- Keeps knocks and dust off a small quadcopter's electronics; radio must pass through it.
- Datum: deck centre at the rim's plane, y forward, mm.
- Under it: a 54 square controller, screw heads up to z 22; a radio aerial up to z 22 at (-21, 50); a receiver at (0, -54), its wire up to z 14.
- Fixing points: four posts, outer faces at x ±30.7, y ±39, each with a 4 long M3 insert facing sideways at z 4.5.
- A micro-B USB plug, overmould up to 10.6 x 8.5, enters from the right at y 0, z 19.4.
- A 3 mm GPS lead, already plugged in at both ends, leaves forward at x -10, z 19.2, in a split grommet for a 5 mm hole and 2 mm wall.
- Limits: a mast foot starts at y 65; propeller discs, radius 127 about (±159, ±159), begin at z 11.5.
- The boards need air. 10 a year.

PLA lets radio through and prints as one hood at ten a year. The rim goes on the bed; the roof is supported from inside, where the marks don't show.

Walls are 2 mm. The hood is 66 mm wide and 30 mm high over the boards. Only the low receiver lies behind them, so the rear slopes down to a snout 11.5 mm high. The front wall stands at y 59, 6 mm short of the mast foot, and the propeller discs pass 36 mm from the front corners.

The GPS lead can't be threaded through a hole, since both ends are plugged in. A 5 mm slot runs up from the rim instead, and the split grommet closes round the lead. Six slots beside it let air in. The USB window is 13 x 10 mm.

At each screw a low lug thickens the wall to a 4 mm seat. An M3 x 8 screw then crosses 0.3 mm of play and engages 3.7 mm of the insert.

The part in CadQuery (millimetres):

```python
"""Cover."""

import math
import cadquery as cq

SIDES = (1, -1)
ROTORS = {1: (1, 1), 2: (-1, -1), 3: (-1, 1), 4: (1, -1)}  # number: its quadrant; 1 and 2 turn anticlockwise
TRAY_H, LOWER_T, ARM_T, UPPER_T, COVER_H = 39, 4, 10, 8, 30
Z_LOWER = TRAY_H
Z_ARM = Z_LOWER + LOWER_T
Z_UPPER = Z_ARM + ARM_T
Z_COVER = Z_UPPER + UPPER_T
M3_CLEAR = 3.4
HEAD_ROOM = 6.4
STACK_BOSS_H = 9
COVER_W, COVER_WALL, COVER_FRONT, COVER_R = 66, 2, 59, 5.5
SHOULDER_TOP, SHOULDER_FOOT = -36, -56.5  # y of the leaning facets
CREASE_Y, CREASE_R, SNOUT_Y, SNOUT_H, SNOUT_R = -38, 20, -76.5, 11.5, 4
SNOUT_ROOT_W, SNOUT_TIP_W, SNOUT_CHEEK_R = 60, 32, 25
PANEL_W, PANEL_TIP_W, PANEL_FROM, PANEL_TO, PANEL_DEPTH = 31, 21, 21, 37, 0.5  # down the slope from the crease
RIBS_AT, RIB_L, RIB_W, RIB_H = (11.5, 16.5), 29, 1.6, 0.4  # down the slope from the crease
LUG_X, LUG_Y, LUG_L, LUG_T, LUG_H, LUG_SEAT = 36.4, 41.5, 15, 6, 9, 35
COVER_SCREW_Y, COVER_SCREW_Z = 39, 4.5
GPS_SLOT_X = -10
GPS_SLOT_W = 5
GPS_LEAD_Z = 19.2
VENT_XS, VENT_W, VENT_H, VENT_Z = (-20, -2, 4, 10, 16, 22), 2.5, 14, 13
USB_WINDOW = (13, 10)  # for the largest micro-B overmould, 10.6 x 8.5
BOARD_T = 1.6
STANDOFF_L = 12
GROMMET_LIP = 2
Z_DETECTOR = Z_UPPER + STACK_BOSS_H
Z_FLIGHT = Z_DETECTOR + BOARD_T + STANDOFF_L + GROMMET_LIP


def fourfold(*points):
    """Plan positions of the front right quadrant, in all four."""
    return [(sx * x, sy * y) for x, y in points for sx, sy in ROTORS.values()]


SLOPE = math.atan2(COVER_H - SNOUT_H, CREASE_Y - SNOUT_Y)


def cover_body(wall):
    """The hood with its leaning shoulders, and the snout that slopes out of it; with a wall, the room inside."""
    top, root, tip = COVER_H - wall, SHOULDER_TOP + 12, SNOUT_Y + wall
    half = COVER_W / 2 - wall
    hood = (
        cq.Workplane("YZ", origin=(-half, 0, 0))
        .polyline([(COVER_FRONT - wall, 0), (COVER_FRONT - wall, top), (SHOULDER_TOP + wall / 2, top), (SHOULDER_FOOT + 1.2 * wall, 0)])
        .close()
        .extrude(2 * half)
        .edges("not <Z")
        .fillet(COVER_R - wall)
    )
    crease = CREASE_Y + wall / 4
    side = (
        cq.Workplane("YZ", origin=(-COVER_W / 2, 0, 0))
        .polyline([(root, 0), (root, top), (crease, top), (tip, SNOUT_H - 0.6 * wall), (tip, 0)])
        .close()
        .extrude(COVER_W)
        .edges(cq.selectors.NearestToPointSelector((0, crease, top)))
        .fillet(CREASE_R - wall)
    )
    wide, narrow = SNOUT_ROOT_W / 2 - wall, SNOUT_TIP_W / 2 - 0.75 * wall
    plan = (
        cq.Workplane("XY")
        .polyline([(wide, root), (-wide, root), (-wide, CREASE_Y + 1), (-narrow, tip), (narrow, tip), (wide, CREASE_Y + 1)])
        .close()
        .extrude(COVER_H)
        .edges("|Z")
        .filter(lambda e: abs(e.Center().y - (CREASE_Y + 1)) < 0.1)
        .fillet(SNOUT_CHEEK_R - wall)
    )
    snout = side.intersect(plan)
    roof = (
        snout.faces()
        .filter(lambda f: f.normalAt().z > 0.5)
        .edges()
        .filter(lambda e: e.Center().y < root - 1 and abs(e.Center().x) > 1)
    )
    end = snout.faces("<Y").edges().filter(lambda e: e.Center().z > 1)
    snout = snout.newObject(roof.vals() + end.vals()).fillet(SNOUT_R - wall)
    return hood.union(snout)


outside, room = cover_body(0), cover_body(COVER_WALL)
slope = cq.Plane(origin=(0, CREASE_Y, COVER_H), xDir=(1, 0, 0), normal=(0, -math.sin(SLOPE), math.cos(SLOPE)))

lugs = (
    cq.Workplane("XY")
    .pushPoints(fourfold((LUG_X - LUG_T / 2, LUG_Y)))
    .rect(LUG_T, LUG_L)
    .extrude(LUG_H)
    .edges("|Z")
    .fillet(1.5)
)
cover = outside.union(lugs).cut(room)

panel = (
    cq.Sketch()
    .polygon([
        (PANEL_W / 2, -PANEL_FROM),
        (-PANEL_W / 2, -PANEL_FROM),
        (-PANEL_TIP_W / 2, -PANEL_TO),
        (PANEL_TIP_W / 2, -PANEL_TO),
        (PANEL_W / 2, -PANEL_FROM),
    ])
    .vertices()
    .fillet(3)
)
cover = cover.cut(cq.Workplane(slope).placeSketch(panel).extrude(-PANEL_DEPTH))
ribs = (
    cq.Workplane(slope)
    .workplane(offset=-RIB_H)
    .pushPoints([(0, -down) for down in RIBS_AT])
    .slot2D(RIB_L, RIB_W)
    .extrude(2 * RIB_H)
)
cover = cover.union(ribs)

screws = [(t * COVER_SCREW_Y, COVER_SCREW_Z) for t in SIDES]
for s in SIDES:
    seats = (
        cq.Workplane("YZ", origin=(s * LUG_SEAT, 0, 0))
        .pushPoints(screws)
        .circle(HEAD_ROOM / 2)
        .extrude(s * (LUG_X - LUG_SEAT))
    )
    cover = cover.cut(seats)
cover = cover.cut(
    cq.Workplane("YZ", origin=(-LUG_X, 0, 0)).pushPoints(screws).circle(M3_CLEAR / 2).extrude(2 * LUG_X)
)

# vents, and a slot for the GPS lead
front = cq.Workplane("XZ", origin=(0, COVER_FRONT, 0))
vents = front.pushPoints([(x, VENT_Z) for x in VENT_XS]).slot2D(VENT_H, VENT_W, 90).extrude(2 * COVER_WALL)
gps_slot = front.center(GPS_SLOT_X, 0).slot2D(2 * GPS_LEAD_Z + GPS_SLOT_W, GPS_SLOT_W, 90).extrude(2 * COVER_WALL)
cover = cover.cut(vents).cut(gps_slot)

# for the flight controller's USB plug
usb_window = (
    cq.Workplane("YZ", origin=(COVER_W / 2, 0, Z_FLIGHT + BOARD_T + 1.2 - Z_COVER))
    .rect(*USB_WINDOW)
    .extrude(-2 * COVER_WALL)
    .edges("|X")
    .fillet(2)
)
cover = cover.cut(usb_window)

result = cover
```
